The operator's console of a cutting machine has a sloping front. Above the slope, an upright panel closes the cabinet up to its roof.

- Opening: 482 mm wide between two 3 mm side sheets, and 304 mm high from the slope's upper edge to the roof sheet's underside.
- A strip behind the lower seam reaches 15 mm above the slope's edge.
- A key switch for enabling the drives mounts here, near the right side. It needs a 22.3 mm hole; its ring nut behind is 29 mm across and its body 40 mm deep.
- Metal dust must stay out of the cabinet.
- Quantity: 20 a year.

It is a flat closing sheet with one hole, so I laser cut it from 3 mm S235, the thickness of the side sheets it is welded to, and paint it with the console.

It fills the 482 mm width exactly. At 302 mm high it leaves a 2 mm seam above the slope, which the strip behind covers, so dust has no straight way in. The strip alone would leave a crooked way open, though: it is welded to this sheet only and just stands close behind the slope, so fine metal dust could creep round it. I therefore have the 2 mm seam filled from outside with paintable sealant along its whole 482 mm, once the console is welded and before it is painted. The strip backs the sealant, 3 mm deep.

The key switch hole is 79 mm from the right edge and 36 mm above the slope's edge. The ring nut then reaches down to 21.5 mm and clears the strip by 6.5 mm; a lower hole would soon put the nut on the strip. The sheet has no folds, because the side sheets and roof stiffen all its other edges.

CAD program (OpenSCAD, mm):

```openscad
// Console brow, seen from the front: x runs from the machine's middle, y up from the floor.
//
// The slope's upper edge is y = 1238, the opening's right side x = -2085; z = 3 is the outer face.

$fn = 96;

eps = 0.01;
edge_break = 0.3;  // ground by hand on cut sheet and sawn bar that is too big to tumble
rail_x = 2180;
truck_inner = -95;
beam_span = rail_x + truck_inner;
console_left = -2570;
console_right = -beam_span;
console_t = 3;
console_top = 1545;
console_brow = [-314, 1238];
console_inside = [console_left + console_t, console_right];
key_switch = [-2164, 1274];

// A rectangle between limits.
module span(x0, x1, y0, y1) {
    translate([x0, y0])
        square([x1 - x0, y1 - y0]);
}

// Round holes through the sheet.
module holes(points, d) {
    for (p = points)
        translate([p[0], p[1], -eps])
            cylinder(d = d, h = console_t + 2 * eps);
}

// A flat convex sheet with the outer edges of its two sides broken.
module deburred_sheet(t) {
    hull() {
        linear_extrude(t)
            offset(delta = -edge_break)
                children();
        translate([0, 0, edge_break])
            linear_extrude(t - 2 * edge_break)
                children();
    }
}

module console_brow() {
    difference() {
        deburred_sheet(console_t)
            span(console_inside[0], console_inside[1],
                 console_brow[1] + 2, console_top - console_t);  // the seam below is filled with sealant before painting
        holes([key_switch], 22.3);
    }
}

console_brow();
```
